Users set a grain mill's roller gap with this knob: pull, turn, let go. Six settings, 24 degrees apart. 20,000 a year, bright finish.

The datum is the top of a fixed hexagonal bush, 14 mm across flats, that stands 2 mm off the cover; the knob rests on it.
- Rod: 6.44 mm, with flats 5.14 apart. It turns with the knob, clockwise seen from the cap, from the coarsest setting to the finest, where its flats lie parallel to the line from its axis to the locking pin.
- Washer on the rod: 16 mm across, 9.4 mm above the datum. Between it and the knob goes a spring, 14 mm outside, 12 inside, fitted length 8.
- Locking pin on the cover: 3.5 mm thick, at a radius of 13.5, its tip 2 mm above the datum. Factory setting shifts the rod by up to 0.3 mm toward or away from it.
- Pointer on the cover: 1.2 mm high, its base starting at a radius of 18.25, a quarter turn anticlockwise from the locking pin, seen from the cap.
- Cap over the open end: 39.4 mm across, with a 36.4 mm spigot 4.4 deep. Two nibs, 0.5 proud, catch 3 mm below its rim.

Hand torque reaches 2 N m. The cap must come off for service.

Holes, hub, lugs and scale in one piece call for a casting, so the knob is die-cast zinc, polished and chromed, with walls of about 1.4 mm.

The 1.4 mm floor leaves exactly 8 mm for the spring. Around the bore, a 10.5 mm hub centres the spring and stops 2.5 mm below the washer. That limits the pull, and it is 0.5 mm more than the pin needs to come free. The bore's flats are 5.3 mm apart, so it slides on the rod.

Six slots take the pin. Each is 3.65 mm wide for a close lock but 4.5 mm long radially, which absorbs the 0.3 mm shift. About 2 mm of metal remains between them. Two lugs under the floor meet the pin and end the travel at 120 degrees.

The neck's radius is 18 mm, to pass the pointer, and carries six ticks; above it the knob flares to 19.7 mm for the fingers. A groove turned inside the rim holds the cap's nibs, and a notch in the rim admits a blade to lever the cap off.

The part in FreeCAD (millimetres):

```python
"""Knob."""

import FreeCAD as App
import Part
from FreeCAD import Vector
from math import acos, cos, degrees, radians, sin, sqrt, tan

SETTINGS, SETTING_ANGLE = 6, 24
SWING = (SETTINGS - 1) * SETTING_ANGLE
ROD_END_D = 6.5
ROD_FLATS = 5.2
PULL = 2.5
PIN_R = 13.5
PIN_D = 3.5
INDEX_SLOT = (4.5, 3.65)  # longer than the pin is wide, for the factory setting shifts the knob
KNOB_NECK_R, KNOB_R, KNOB_WALL = 18, 19.7, 1.4
KNOB_SKIRT, KNOB_NECK, KNOB_FLARE, KNOB_H = 1.5, 5.1, 9.1, 13.6  # from the floor's back
KNOB_HUB_D, LUG_D = 10.5, 3
TICK = (0.8, 0.3)
PRY_NOTCH = (6, 1)  # in the rim, for a blade that levers the cap off: width, depth
CAP_SPIGOT = 4.4
CAP_GROOVE = (3.1, 1.1, 0.5)  # the cap's nibs snap into it: land, width, depth
SPRING_L = 8

ORIGIN, X_AXIS, Z_AXIS = Vector(0, 0, 0), Vector(1, 0, 0), Vector(0, 0, 1)


def polar(at, r, angle):
    return (at[0] + r * cos(radians(angle)), at[1] + r * sin(radians(angle)))


def oblong(x, y, reach, z=0):
    """Wire with flats at -y and y, from -x to x, and round ends that reach out to -reach and reach."""
    a, b, c, d = Vector(-x, -y, z), Vector(x, -y, z), Vector(x, y, z), Vector(-x, y, z)
    return Part.Wire([
        Part.LineSegment(a, b).toShape(),
        Part.Arc(b, Vector(reach, 0, z), c).toShape(),
        Part.LineSegment(c, d).toShape(),
        Part.Arc(d, Vector(-reach, 0, z), a).toShape(),
    ])


def tapered_block(length, width, height, taper):
    """Block centred on the origin that narrows upwards from z = 0."""
    x, y = length / 2, width / 2
    inset = height * tan(radians(taper))
    block = Part.makeWedge(-x, 0, -y, inset - y, inset - x, x, height, y, y - inset, x - inset)
    return block.rotated(ORIGIN, X_AXIS, 90)


def pry_notch():
    notch = tapered_block(PRY_NOTCH[0], 4 * KNOB_WALL, PRY_NOTCH[1], 10)
    return notch.rotated(ORIGIN, X_AXIS, 180).translated(Vector(0, -KNOB_R, KNOB_H))


def rod_bore():
    sections = []
    for z in (0, KNOB_H):
        draft = z * tan(radians(0.75))
        r = ROD_END_D / 2 + 0.05 + draft
        flat = (ROD_FLATS + 0.1) / 2 + draft
        sections.append(oblong(sqrt(r**2 - flat**2), flat, r, z))
    return Part.makeLoft(sections, True).rotated(ORIGIN, Z_AXIS, SWING)


def knob_casting():
    bore, lean = KNOB_R - KNOB_WALL, 0.1
    inner = KNOB_NECK_R - KNOB_WALL
    hub, hub_top = KNOB_HUB_D / 2, KNOB_WALL + SPRING_L - PULL
    points = [(0, 0), (inner - lean, 0), (inner, -KNOB_SKIRT), (KNOB_NECK_R - lean, -KNOB_SKIRT), (KNOB_NECK_R, KNOB_NECK),
              (KNOB_R - lean, KNOB_FLARE), (KNOB_R, KNOB_H), (bore + lean, KNOB_H), (bore - lean / 2, KNOB_H - CAP_SPIGOT - 0.3),
              (inner, KNOB_NECK + 0.3), (inner - 2 * lean, KNOB_WALL), (hub + lean, KNOB_WALL), (hub - lean, hub_top), (0, hub_top), (0, 0)]
    section = Part.Face(Part.makePolygon([Vector(x, 0, z) for x, z in points]))
    knob = section.revolve(ORIGIN, Z_AXIS, 360)
    floor_edges = [e for e in knob.Edges if all(abs(v.Z - KNOB_WALL) < 0.01 for v in e.Vertexes)]
    knob = knob.makeFillet(0.4, floor_edges)
    knob = knob.cut(rod_bore())
    length, width = INDEX_SLOT
    slot = Part.Face(oblong((length - width) / 2, width / 2, length / 2)).extrude(Vector(0, 0, KNOB_WALL))
    slot.translate(Vector(PIN_R, 0, 0))
    slots = [slot.rotated(ORIGIN, Z_AXIS, i * SETTING_ANGLE) for i in range(SETTINGS)]
    knob = knob.cut(slots)
    touch = degrees(acos(1 - ((PIN_D + LUG_D) / 2 + 0.1) ** 2 / (2 * PIN_R**2)))
    lugs = [
        Part.makeCylinder(LUG_D / 2, KNOB_SKIRT, Vector(*polar((0, 0), PIN_R, angle), -KNOB_SKIRT))
        for angle in (-touch, SWING + touch)  # these meet the pin at both ends of the scale
    ]
    knob = knob.fuse(lugs)
    tick = tapered_block(2 * (TICK[1] + lean), TICK[0], KNOB_NECK, 1)
    tick.translate(Vector(KNOB_NECK_R, 0, -KNOB_SKIRT))
    ticks = [tick.rotated(ORIGIN, Z_AXIS, 90 + i * SETTING_ANGLE) for i in range(SETTINGS)]
    return knob.cut(ticks).cut(pry_notch())


land, width, depth = CAP_GROOVE
groove = Part.makeCylinder(KNOB_R - KNOB_WALL + depth, width, Vector(0, 0, KNOB_H - land - width))

result = knob_casting().cut(groove).removeSplitter()
Part.show(result)
```
